- The first gear on a small motor's shaft, turning at 5,600 rpm in both directions.
- Shaft seat: hardened steel, 2.02 mm across, up to the shaft's end.
- It drives a 22-tooth wheel at 22:12; module 0.4, 20°, centres 6.7 mm apart, the wheel's teeth shifted in by 0.4 module.
- Along the axis from the shaft's end: the wheel's teeth lie at 0.1 to 1.1 mm. Another wheel turns 0.7 mm in front of the end, and the motor's boss begins 2.3 mm behind it.
- A plate with a 6.35 mm hole is later passed over the fitted gear.
- Torque: about 22 mN m at stall.
- Greased; 200,000 a year.

Twelve teeth follow from the ratio. At 22 mN m the working radius of 2.37 mm gives 9.3 N, about 80 MPa at the roots over the wheel's 1 mm. That is so little that the 42CrMo4 bar is used as sold, with no hardening. It is turned, reamed and hobbed. The teeth run from end to end, so the hob has free run-out.

The centre distance is slightly short for 34 teeth and the wheel is already shifted, which leaves this gear a shift of about +0.16 module. Its tips are then 5.65 across and pass the 6.35 hole.

The bore is 2.00, so the gear presses on 0.02 tight. At full interference the steel round the bore yields, which a soft gear stands better than a hard one. Even 0.005 of interference would hold roughly 0.2 N m.

It is 1.9 long, flush with the shaft's end: more than the mesh needs, for grip, and still 0.4 short of the motor's boss.

The model, in OpenSCAD:

```openscad
// Motor pinion.

$fn = 96;

EDGE = 0.1;  // broken edges
MODULE = 0.4;
PRESSURE_ANGLE = 20;
ADDENDUM = 0.9;
DEDENDUM = 1.2;
BACKLASH = 0.05;
MOTOR_TEETH = 12;
WHEEL_TEETH = 22;
SHIFT = 0.4;  // of a module, by which the wheel's teeth are shifted in; this gear's own shift is MOTOR_SHIFT
PIN_RADIUS = 6.7;
MOTOR_PINION_L = 1.9;
ROTOR_SHAFT_D = 2;

FLANK_STEPS = 12;
CREST_STEPS = 4;
ROOT_STEPS = 24;
eps = 0.01;

function polar(radius, angle) = radius * [cos(angle), sin(angle)];

// In radians, for an angle in degrees.
function involute(angle) = tan(angle) - angle * PI / 180;

// The profile shift that two gears with so many teeth between them share at this centre distance.
function shift_sum(teeth, distance) =
    let (working = acos(MODULE * teeth / 2 * cos(PRESSURE_ANGLE) / distance))
    teeth * (involute(working) - involute(PRESSURE_ANGLE)) / (2 * tan(PRESSURE_ANGLE));

MOTOR_SHIFT = shift_sum(MOTOR_TEETH + WHEEL_TEETH, PIN_RADIUS) + SHIFT;

// A bore with a lead-in at each end.
module bore(d, z0, z1, lead) {
    r = d / 2;
    rotate_extrude()
        polygon([
            [0, z0 - eps], [r + lead + eps, z0 - eps], [r, z0 + lead],
            [r, z1 - lead], [r + lead + eps, z1 + eps], [0, z1 + eps]
        ]);
}

// Involute teeth with full round roots; one tooth points along +x.
module gear_outline(teeth, shift) {
    pitch = MODULE * teeth / 2;
    base = pitch * cos(PRESSURE_ANGLE);
    tip = pitch + MODULE * (shift + ADDENDUM);
    root = pitch + MODULE * (shift - DEDENDUM);
    thickness = MODULE * (PI / 2 + 2 * shift * tan(PRESSURE_ANGLE)) - BACKLASH / 2;
    radii = [for (i = [0:FLANK_STEPS]) base + (tip - base) * pow(i / FLANK_STEPS, 2)];
    flank = [for (r = radii)
        [r, (thickness / 2 / pitch + involute(PRESSURE_ANGLE) - involute(acos(min(1, base / r)))) * 180 / PI]];
    foot = flank[0][1];
    crest = flank[FLANK_STEPS][1];
    step = 360 / teeth;

    // The root's arc meets both flanks at the base circle and touches the root circle between them.
    gap = step / 2 - foot;
    root_centre = (base * base - root * root) / (2 * (base * cos(gap) - root));
    root_r = root_centre - root;
    root_end = atan2(base * sin(gap), base * cos(gap) - root_centre);

    polygon([for (k = [0:teeth - 1]) let (middle = k * step) each concat(
        [for (p = flank) polar(p[0], middle - p[1])],
        [for (i = [1:CREST_STEPS - 1]) polar(tip, middle - crest + 2 * crest * i / CREST_STEPS)],
        [for (i = [FLANK_STEPS:-1:0]) polar(flank[i][0], middle + flank[i][1])],
        [for (i = [1:ROOT_STEPS - 1])
            let (a = 360 - root_end - (360 - 2 * root_end) * i / ROOT_STEPS)
            polar(root_centre, middle + step / 2) + polar(root_r, middle + step / 2 + a)]
    )]);
}

difference() {
    linear_extrude(MOTOR_PINION_L)
        gear_outline(MOTOR_TEETH, MOTOR_SHIFT);
    bore(ROTOR_SHAFT_D, 0, MOTOR_PINION_L, EDGE);
}
```
